A robot's base axis is driven by a servo motor through this pinion, which meshes with a 105-tooth wheel of module 1.5 at 102 mm centres. Measured from the motor's flange, the shaft (22 mm, 8 mm key, M8 thread in its end) has a shoulder at 8 mm and ends at 55 mm, the wheel's teeth lie from 52 to 66 mm, and the grease-filled room, 56 mm across, ends at 68.5 mm. It carries 11 N m at peak, reverses constantly at up to 3000 rpm, and may leave about 0.1 mm of backlash, of which the wheel's thinned teeth give 0.025; 800 are needed a year.

The centres fix the teeth: 2×102/1.5 − 105 = 31. They run from 51 to 67 mm, past the shaft's end, so the pinion is 59 mm long, with a 36 mm hub that reaches back to the shaft's shoulder. The 16 mm face covers the 14 mm wheel with 1 mm to spare each side.

At 11 N m the tooth force is 11/0.02325 = 470 N, which is small; wear from constant reversing decides. Hence case-hardening steel, turned, hobbed, broached, hardened and then ground in the bore. The hub keeps 18 − 14.3 = 3.7 mm over the keyway.

A recess 30 mm wide and 11.5 mm deep takes a 3 mm washer and an M8 head, 8 mm high, so nothing stands out into the short room. Its floor lies 0.5 mm beyond the shaft's end, so the screw pulls the pinion, not the washer, tight against the shoulder. The teeth are thinned by 0.075 mm to bring the mesh to 0.1.

The model, in CadQuery:

```python
"""J1 pinion. Its toothed end is z = 0, 67 mm from the motor's flange, and z points back to the motor."""

import math
import cadquery as cq

LEAD_IN = 0.5
SHAFT_D, KEY_W, KEY_DEPTH = 22, 8, 3.3  # the motor's shaft, and its DIN 6885 keyway in the hub
MODULE, PINION_TEETH = 1.5, 31
BACKLASH = 0.075  # what comes off the teeth
PINION_L, PINION_W, PINION_HUB, PINION_RECESS = 59, 16, 36, (30, 11.5)


def polar(r, angle):
    return (r * math.cos(math.radians(angle)), r * math.sin(math.radians(angle)))


def gear_outline(teeth):
    """Involute teeth of 20 degrees; the middle of the first lies on +x."""
    pitch_r = MODULE * teeth / 2
    base, tip, root = pitch_r * math.cos(math.radians(20)), pitch_r + MODULE, pitch_r - 1.25 * MODULE

    def half_angle(r):
        def involute(at):
            return math.sqrt((at / base) ** 2 - 1) - math.acos(base / at)
        return math.degrees((math.pi * MODULE / 2 - BACKLASH) / (2 * pitch_r) + involute(pitch_r) - involute(max(r, base)))

    radii = [root + (tip - root) * k / 5 for k in range(6)]
    outline = cq.Workplane("XY").moveTo(*polar(root, -half_angle(root)))
    for k in range(teeth):
        middle = 360 * k / teeth
        rising, falling = ([polar(r, middle + way * half_angle(r)) for r in radii] for way in (-1, 1))
        outline = (
            outline.spline(rising[1:], includeCurrent=True)
            .lineTo(*falling[-1])
            .spline(falling[-2::-1], includeCurrent=True)
        )
        if k < teeth - 1:
            outline = outline.lineTo(*polar(root, middle + 360 / teeth - half_angle(root)))
    return outline.close()


tip, hub, bore = MODULE * (PINION_TEETH + 2) / 2, PINION_HUB / 2, SHAFT_D / 2
recess, depth = PINION_RECESS
rim = tip + 1  # the blank stands proud of the teeth until they are cut

blank = (
    cq.Workplane("XZ")
    .polyline([
        (tip - LEAD_IN, 0), (rim, rim - tip + LEAD_IN), (rim, PINION_W), (hub, PINION_W),
        (hub, PINION_L - LEAD_IN), (hub - LEAD_IN, PINION_L),
        (bore + LEAD_IN, PINION_L), (bore, PINION_L - LEAD_IN), (bore, depth),
        (recess / 2, depth), (recess / 2, 0),
    ])
    .close()
    .revolve(360, (0, 0, 0), (0, 1, 0))
)

tooth_spaces = (
    cq.Workplane("XY")
    .circle(30)
    .extrude(PINION_W)
    .cut(gear_outline(PINION_TEETH).extrude(PINION_W))
)

keyway = cq.Workplane("XY").box(bore + KEY_DEPTH, KEY_W, PINION_L, centered=(False, True, False))

result = blank.cut(tooth_spaces).cut(keyway)
```
